This is the floor panel of a steel arcade cabinet. It closes the bottom, ties the walls together and carries the equipment. Datum: centre of the panel, x across, y along.

The walls leave 737 × 1127 mm inside, with 33.5 mm corner radii, and reach 15 mm below the panel's underside. Thick corner pads on top spread the load of the feet (M12 at ±340, ±460) and of the castors (M6 on 38 mm squares at ±295, ±518). The table weighs up to 130 kg. Two angle rails, 30 × 30 × 1.5 mm, are welded across the top; their feet cover y 160 to 190 and −160 to −190.

Also to be held:
- ball lift, two M6 at x −285, y ±25
- electrics tray, M4 at x −235 and 165, y −470 and −230
- two loudspeakers facing down at ±120, 330, M4 on 82 mm squares
- four M4 earth points at (−335, −270), (−335, −400), (335, 400), (335, −230)

Sound must get out and cooling air in. Indoor use, 100 a year.

A flat sheet would give the walls only an edge to join. I fold a 15 mm skirt down along all four sides of a 1.5 mm DC01 panel. The skirts lie flat against the walls for welding, stiffen the rim and end inside the walls' lower edge. They stop short of the corners, where the panel follows the 33.5 mm radius.

The sheet can stay thin because the two rails stiffen its middle and the corner pads take the feet and castors; here those need only clearance holes of 13 and 6.6 mm. Tray, loudspeakers and earth points get sixteen 4 mm holes for pressed-in M4 studs, so units drop on from above and are nutted from inside. The lift's two 8.7 mm holes take M6 clinch nuts.

Under each loudspeaker are seven slots of 60 × 5 mm, and two more such groups near the middle admit air. Everything is cut in one laser program, then folded.

The part in CadQuery (millimetres):

```python
"""Base."""

import cadquery as cq

T = 1.5  # thickness of the steel sheet
CORNER_R = 35
EDGE_BREAK = 0.2  # on the cut edges of the large panels that a hand meets; small pieces are tumbled
CAB_W = 740
CAB_L = 1130
BASE_SKIRT = 15
CASTER_X = 295
CASTER_Y = 518
CASTER_HOLES = 38
LEVELLER_X = 340
LEVELLER_Y = 460
BASE_RAIL_Y = 160
WELL_W = 620
WALL_T = 3
STAND_X = -WELL_W / 2 - WALL_T
STAND_BOLTS = (28, 50)
TRAY_X = -35
TRAY_Y = -350
TRAY_W = 480
TRAY_L = 220
TRAY_FOOT = 20
SPEAKER_XS, SPEAKER_Y, SPEAKER_HOLES = (-120, 120), 330, 82
EARTH_XYS = [(-335, -270), (-335, -400), (335, 400), (335, -230)]  # the stud of the mains earth, then those for the leads of the doors, the upper casing and its lid


def flange(body, edge, into, toward, length, reach, t=T):
    """Folds a flange from part of a sheet's edge, with a relief at each end. edge: middle of the outer corner; into: the way into the sheet."""
    section = cq.Plane(edge, into, cq.Vector(into).cross(cq.Vector(toward)))
    relief = (
        cq.Workplane(section)
        .moveTo(-1, -1)
        .rect(3 * t + 1, t + 2, centered=False)
        .extrude(length / 2 + t, both=True)
    )
    fold = (
        cq.Workplane(section)
        .moveTo(0, reach)
        .lineTo(0, 2 * t)
        .tangentArcPoint((2 * t, 0), relative=False)
        .lineTo(4 * t, 0)
        .lineTo(4 * t, t)
        .lineTo(2 * t, t)
        .tangentArcPoint((t, 2 * t), relative=False)
        .lineTo(t, reach)
        .close()
        .extrude(length / 2, both=True)
    )
    return body.cut(relief).union(fold)


def grid(w, h, u=0, v=0):
    return [(u + i * w / 2, v + j * h / 2) for i in (-1, 1) for j in (-1, 1)]


CASTER_XYS, LEVELLER_XYS = grid(2 * CASTER_X, 2 * CASTER_Y), grid(2 * LEVELLER_X, 2 * LEVELLER_Y)
TRAY_HOLES = grid(TRAY_W - 80, TRAY_L + TRAY_FOOT)
TRAY_STUDS = [(TRAY_X + u, TRAY_Y + v) for u, v in TRAY_HOLES]
SPEAKER_STUDS = [p for x in SPEAKER_XS for p in grid(SPEAKER_HOLES, SPEAKER_HOLES, x, SPEAKER_Y)]

w, l = CAB_W - 2 * T, CAB_L - 2 * T
base = (
    cq.Workplane("XY")
    .box(w, l, T, centered=(True, True, False))
    .edges("|Z")
    .fillet(CORNER_R - T)
)
for s in (-1, 1):
    base = flange(base, (s * w / 2, 0, T), (-s, 0, 0), (0, 0, -1), l - 2 * CORNER_R - 6, BASE_SKIRT)
    base = flange(base, (0, s * l / 2, T), (0, -s, 0), (0, 0, -1), w - 2 * CORNER_R - 6, BASE_SKIRT)

# sound and air slots
slots = [(x, y + 10 * k) for x in SPEAKER_XS for y in (SPEAKER_Y, -BASE_RAIL_Y + 90) for k in range(-3, 4)]
base = base.cut(
    cq.Workplane("XY")
    .pushPoints(slots)
    .box(60, 5, T, centered=(True, True, False))
    .edges("|Z")
    .fillet(2)
)

# underside of the slots and corners, and the free edges of the skirt; the long lines above those are its bends
base = (
    base.edges()
    .filter(lambda e: e.Length() > 10 and e.Center().z < T / 2 and (e.Length() < 100 or e.Center().z < -2 * T))
    .chamfer(EDGE_BREAK)
)

result = (
    base.copyWorkplane(cq.Workplane("XY", origin=(0, 0, T)))
    .pushPoints([p for x, y in CASTER_XYS for p in grid(CASTER_HOLES, CASTER_HOLES, x, y)])
    .hole(6.6)
    .pushPoints(LEVELLER_XYS)
    .hole(13)
    .pushPoints([(STAND_X + STAND_BOLTS[0], s * STAND_BOLTS[1] / 2) for s in (-1, 1)])
    .hole(8.7)
    .pushPoints(EARTH_XYS + TRAY_STUDS + SPEAKER_STUDS)
    .hole(4)
)
```
